- Job: keep a coiled cable upright and in line inside a lifting column while the lift draws the coil out and lets it close.
- Datum: underside of the fixed lower plate.
- Lower plate: 12 mm thick, with an M6 thread right through it. The rod stands here.
- Moving upper plate: 12 mm thick, with a 7 mm hole on the same axis. Its underside travels between 123 and 273 mm above the datum, and it must never lose the rod.
- Coil: 8 mm bore; it slides along the rod at 6 mm/s.
- Load: only the side push of a light cable.
- Free height: 500 mm above the datum.
- Dry indoor air; no lubrication near the cables.
- 1,000 a year, five in each machine.

The rod guides and carries almost nothing, so plain bright bar does the job. I take 6 mm stainless 304: it needs no coat that a sliding coil could rub off. It leaves 1 mm all round in the coil and 0.5 mm all round in the moving plate.

The top face of that plate rises to 273 + 12 = 285 mm. A length of 295 mm leaves 10 mm standing out at the top of the stroke, so the plate never has to find the rod again.

The foot is threaded M6 over 12 mm, the full thickness of the lower plate. Both ends get a 1 mm chamfer in the lathe's collet. One starts the thread; the other lets the coil and the plate slip on without catching. There is no shoulder or nut, because nothing pulls on the rod.

The model, in build123d:

```python
"""Coil rod."""

from build123d import *

UP = (Align.CENTER, Align.CENTER, Align.MIN)
PEDAL_THREAD = 14.29  # 9/16 inch x 20, a pedal's thread in the pitch table; this rod doesn't use it
PITCH = {3: 0.5, 4: 0.7, 5: 0.8, 6: 1, 8: 1.25, 10: 1.5, 12: 1.75, PEDAL_THREAD: 1.27}
COIL_ROD_D = 6
COIL_ROD_L = 295


def on(point, way, across=None):
    """A place whose z points along way."""
    return Plane(Vector(point), x_dir=across, z_dir=way).location


def drill(bores):
    """Cuts holes in the open part; a blind thread ends in the drill's point."""
    for b in bores:
        core = b.d - PITCH[b.d] if b.thread else b.d
        with Locations(on(Vector(b.at) - b.way * 0.5, b.way)):
            Cylinder(core / 2, b.depth + (0.5 if b.thread or b.kind == "flat" else 1), align=UP, mode=Mode.SUBTRACT)
            if b.thread:
                Cylinder(b.d / 2, b.thread + 0.5, align=UP, mode=Mode.SUBTRACT)
                with Locations((0, 0, b.depth + 0.5)):
                    Cone(core / 2, 0, 0.3 * core, align=UP, mode=Mode.SUBTRACT)


def bar_profile(d, length, chamfer_=0.5):
    return [(0, 0), (d / 2 - chamfer_, 0), (d / 2, chamfer_), (d / 2, length - chamfer_), (d / 2 - chamfer_, length), (0, length)]


profile = bar_profile(COIL_ROD_D, COIL_ROD_L, 1)
bores = ()

with BuildPart() as part:
    with BuildSketch(Plane.XZ):
        Polygon(*profile, align=None)
    revolve(axis=Axis.Z)
    drill(bores)

result = part.part
```
